- **Job:** the running surface of a rice transplanter's driven rear wheel. It must grip in soft mud and on the hard pan beneath.
- **Rim:** a closed steel hoop, 859 mm outside and 809 mm inside diameter, 30 mm wide, with 6 mm corner radii. All sizes are from the wheel's axis and middle plane.
- **Spokes:** they meet the hoop's inner face, which must stay free.
- **Rolling diameter:** 950 mm, because the gearing to the front wheels depends on it.
- **Load:** up to 5 kN of weight and 1,100 N·m of drive torque, forwards or backwards.
- **Room:** crop rows lie 150 mm to each side of the middle plane. Stay within 180 mm overall width.
- **Surroundings:** mud, stones, water and sun, with short runs on farm tracks.
- **Number:** 600 a year.

The torque means 1,100 / 0.475 = 2.3 kN of push at the ground, all of which must pass from rubber to rim. I mould natural rubber onto the steel over a bonding agent, so it grips the hoop on three sides and cannot creep round it. The side walls are 7 to 9 mm thick and the cover over the rim is 15.5 mm. The hoop's inner face stays bare for the spokes.

A narrow body, 50 mm wide, cuts through mud to the pan. Eighteen lugs stand 30 mm high to the 950 mm diameter. They taper from 24 mm at the foot to 12 mm at the tip, so mud can leave the gaps.

Six cross paddles, 130 mm wide and 12 mm thick, reach 40 mm past each side and push on mud that the narrow lugs miss. They end 14 mm short of the lugs' tips, so on a track the lugs carry the wheel. Each paddle lies in line with a lug, which backs it.

CAD program (build123d, mm):

```python
"""Rear tyre."""

import math
from build123d import *

ADD = Mode.ADD
CUT = Mode.SUBTRACT
REAR_WHEEL = 950
REAR_RIM = (417, 25, 30, 3)
REAR_TYRE = (445, 50, 18)
LUG_FOOT = 24
LUG_TIP = 12
PADDLE_WIDE = 130


def corner(a, b, c, r):
    """Start, middle and end of the arc of radius r that rounds the corner b."""
    u, v = (a - b).normalized(), (c - b).normalized()
    half = math.radians(u.get_angle(v)) / 2
    return b + u * (r / math.tan(half)), b + (u + v).normalized() * (r / math.sin(half) - r), b + v * (r / math.tan(half))


def chain_of(runs, closed=True):
    """A wire through points and three-point arcs, with straight lines between them."""
    edges = []
    for run, following in zip(runs, runs[1:] + [runs[0] if closed else None]):
        if len(run) == 3:
            edges.append(Edge.make_three_point_arc(*run))
        if following and (Vector(run[-1]) - Vector(following[0])).length > 1e-6:
            edges.append(Edge.make_line(run[-1], following[0]))
    return Wire(edges)


def face_of(runs):
    face = Face(chain_of(runs))
    return face if face.normal_at().Z > 0 else Face(chain_of([run[::-1] for run in runs[::-1]]))


def outline(points, r=0):
    """A sketch through corners (x, y) or (x, y, radius)."""
    spots, radii = [Vector(p[0], p[1]) for p in points], [p[2] if len(p) > 2 else r for p in points]
    return face_of([corner(spots[k - 1], p, spots[(k + 1) % len(spots)], radii[k]) if radii[k] else (p,) for k, p in enumerate(spots)])


def oblong(x0, x1, y0, y1, r=0):
    return outline([(x0, y0), (x1, y0), (x1, y1), (x0, y1)], r)


def prism(sketches, z0, z1, mode=ADD, draft=0, on=Plane.XY):
    """Extrudes sketches from z0 to z1; with draft they narrow toward z1."""
    solids = []
    for face in sketches if isinstance(sketches, list) else [sketches]:
        face = face if face.normal_at().Z > 0 else -face
        high = abs(z1 - z0)
        solid = Solid.extrude_taper(face, (0, 0, high), draft) if draft else Solid.extrude(face, (0, 0, high))
        solids.append(on.location * Pos(0, 0, z0) * (solid if z1 > z0 else solid.mirror(Plane.XY)))
    add(solids, mode=mode)


def spun(points, mode=ADD, on=Plane.XY):
    """Revolves a half section (radius, z) about z."""
    add(on.location * Solid.revolve(Plane.XZ * outline(points), 360, Axis.Z), mode=mode)


def rim_section(rim, by=0):
    r, deep, wide, wall = rim
    return [(r + a * (deep / 2 - by), b * (wide / 2 - by), 2 * wall - by) for a, b in ((-1, -1), (1, -1), (1, 1), (-1, 1))]


rim = REAR_RIM
size = REAR_TYRE
outside = REAR_WHEEL
paddles = 6

r, wide, lugs = size
inner = rim[0] - rim[1] / 2 + 2 * rim[3] + 1
crest = math.sqrt(outside ** 2 - LUG_TIP ** 2) / 2
lug = lambda root: face_of([((root, -LUG_FOOT / 2),), ((r, -LUG_FOOT / 2),), ((crest, -LUG_TIP / 2), (outside / 2, 0), (crest, LUG_TIP / 2)), ((r, LUG_FOOT / 2),), ((root, LUG_FOOT / 2),)])
with BuildPart() as rubber:
    spun([(inner, 3 - wide / 2, 3), (r, -wide / 2, 10), (r, wide / 2, 10), (inner, wide / 2 - 3, 3)])
    prism([Rot(0, 0, 360 * k / lugs) * lug(r - 12) for k in range(lugs)], -wide / 2, wide / 2)
    if paddles:
        prism([Rot(0, 0, 360 * k / paddles) * oblong(inner + 4, r + 16, -6, 6, 3) for k in range(paddles)], -PADDLE_WIDE / 2, PADDLE_WIDE / 2)
    spun(rim_section(rim), CUT)

result = rubber.part
```
